- Five of these stiffen the thin top of a classical guitar from below; 25,000 are needed a year, all alike.
- The top is 2.5 mm thick, flat, and must stay light enough to vibrate.
- Each strut crosses, square and at the strut's middle, a wooden plate 50 mm wide and 1.5 mm thick that is already glued to the top.
- Above that plate sits the bridge. The strings twist it with a steady 5.4 N m, shared by the five.
- From the plate's middle there is 121 mm of room toward the neck, up to a cross bar, and 145 mm toward the tail.
- The air is between 30 and 70% humidity, and the glue must hold for years.

Depth gives stiffness for the least weight. A strip 5 mm high on a 2.5 mm top triples the depth where the bridge twists it, yet it is only 6 mm wide. Spruce is stiff for its mass. The strips are sawn from quartersawn stock with the grain lengthwise.

The strut is 240 long, 120 each way from the plate's middle, which just fits the room toward the neck. The middle 160 mm keeps full height. Beyond that, each end is scooped over 37 mm to a level tip 2 high and 3 long, so the stiffness fades out instead of stopping at a step.

A routed notch, 50.1 x 1.5, fits over the plate with 0.05 mm of glue at each edge. The strut therefore lies flat on the top on both sides and is glued to the plate between them. Both ends are alike, so it can't be fitted the wrong way round.

The part in FreeCAD (millimetres):

```python
"""Fan strut."""

from math import atan2, cos, radians, sin, tan

import FreeCAD as App
import Part
from FreeCAD import Vector

GLUE = 0.1
STRUT = STRUT_W, STRUT_H, STRUT_END_H, STRUT_TIP, STRUT_SCOOP = 6, 5, 2, 3, 37
STRUT_L = 240
BRIDGE_PLATE_W = 50
BRIDGE_PLATE_T = 1.5


def brace(length, slant, width, height, end_height, tip, scoop):
    """Glued along z = 0, and scooped down to a level tip at each end; the ends are sawn at the slant."""
    y = -width / 2
    tip_x = length / 2 - tip
    scoop_start = Vector(tip_x, y, end_height)
    scoop_end = Vector(tip_x - scoop, y, height)

    # The scoop is an arc that leaves the tip level
    rise = height - end_height
    radius = (scoop**2 + rise**2) / (2 * rise)
    half_angle = atan2(rise, scoop)
    scoop_mid = Vector(
        tip_x - radius * sin(half_angle),
        y,
        end_height + radius * (1 - cos(half_angle)),
    )

    outline = Part.makePolygon([
        scoop_end,
        Vector(0, y, height),
        Vector(0, y, 0),
        Vector(length / 2 + width, y, 0),
        Vector(length / 2 + width, y, end_height),
        scoop_start,
    ])
    arc = Part.Arc(scoop_start, scoop_mid, scoop_end).toShape()
    profile = Part.Wire(outline.Edges + [arc])
    half = Part.Face(profile).extrude(Vector(0, width, 0))
    part = half.fuse(half.mirror(Vector(0, 0, 0), Vector(1, 0, 0))).removeSplitter()

    skew = width / 2 * tan(radians(slant))
    plan = Part.Face(Part.makePolygon([
        Vector(-length / 2 + skew, -width / 2, 0),
        Vector(length / 2 - skew, -width / 2, 0),
        Vector(length / 2 + skew, width / 2, 0),
        Vector(-length / 2 - skew, width / 2, 0),
        Vector(-length / 2 + skew, -width / 2, 0),
    ])).extrude(Vector(0, 0, height))
    return part.common(plan)


bridge_plate_w = BRIDGE_PLATE_W + GLUE
strut = brace(STRUT_L, 0, *STRUT).cut(
    Part.makeBox(
        bridge_plate_w, STRUT_W, BRIDGE_PLATE_T,
        Vector(-bridge_plate_w / 2, -STRUT_W / 2, 0),
    )
).removeSplitter()

result = strut
Part.show(result)
```
